- Connects a small cylinder's rod to a crusher jaw. Datum: the jaw pin's axis and the eye's middle plane.
- Two collared bushes, 6.03 mm outside, enter from both sides. Each is 3.5 mm long up to its collar, and they must not meet.
- Hood plates pass 3.8 mm to each side of the middle.
- The rod ends in an M4 thread 6 mm long, with a shoulder behind it.
- With the cylinder retracted, its gland comes within 12.1 mm of the pin's axis.
- Push 530 N, pull 445 N; the eye rocks 36 degrees against the jaw.
- Wet and gritty; 300 a year.

The two bushes need 7 mm and a small gap, and the hood plates allow 7.6 mm. I make the eye 7.2 mm wide, which leaves 0.2 mm at each side. Round the 6 mm bore an outside diameter of 11.5 mm gives walls of 2.75 mm, so the pull stresses them to only 11 MPa. Small lead-ins on both sides start the bushes straight.

The neck ends 11.5 mm from the pin's axis, 0.6 mm short of the gland. Making it that long gives the thread its depth: 7.2 mm of M4 for the rod's 6 mm, so the rod tightens on its shoulder and doesn't bottom. At 7 mm diameter the neck keeps 1.5 mm of wall outside the thread, and 445 N gives 17 MPa there.

Stainless steel 303 is turned and tapped for the neck. The flat, round eye is milled from both sides and its bore reamed.

The part in CadQuery (millimetres):

```python
"""Rod eye."""

import math
import cadquery as cq

EYE_SEAT_D = 6
EYE_LEAD = 0.15
ROD_THREAD = 4
ROD_CORE = 3.3     # tapping drill
EYE_D, EYE_WIDE, EYE_NECK_D, EYE_NECK, EYE_SHOULDER = 11.5, 7.2, 7, 11.5, 4
EYE_TAP_DEEP, EYE_TAP_DRILLED = 7.2, 10

shoulder_x = math.sqrt((EYE_D / 2) ** 2 - EYE_SHOULDER ** 2)

# Eye with a flat shoulder, and a seat with a lead-in on both sides
eye = (
    cq.Workplane("XZ", origin=(0, EYE_WIDE / 2, 0))
    .moveTo(-shoulder_x, -EYE_SHOULDER)
    .threePointArc((0, EYE_D / 2), (shoulder_x, -EYE_SHOULDER))
    .close()
    .moveTo(0, 0)
    .circle(EYE_SEAT_D / 2)
    .extrude(EYE_WIDE)
    .edges("%CIRCLE")
    .edges(cq.selectors.RadiusNthSelector(0))
    .chamfer(EYE_LEAD)
)

# Neck
neck_end = cq.Workplane("XY", origin=(0, 0, -EYE_NECK))
eye = eye.union(neck_end.circle(EYE_NECK_D / 2).extrude(EYE_NECK - EYE_SHOULDER))

# Tapped hole, its drill breaking into the seat
eye = eye.cut(neck_end.circle(ROD_CORE / 2).extrude(EYE_TAP_DRILLED))
eye = eye.cut(neck_end.circle(ROD_THREAD / 2).extrude(EYE_TAP_DEEP))

result = eye
```
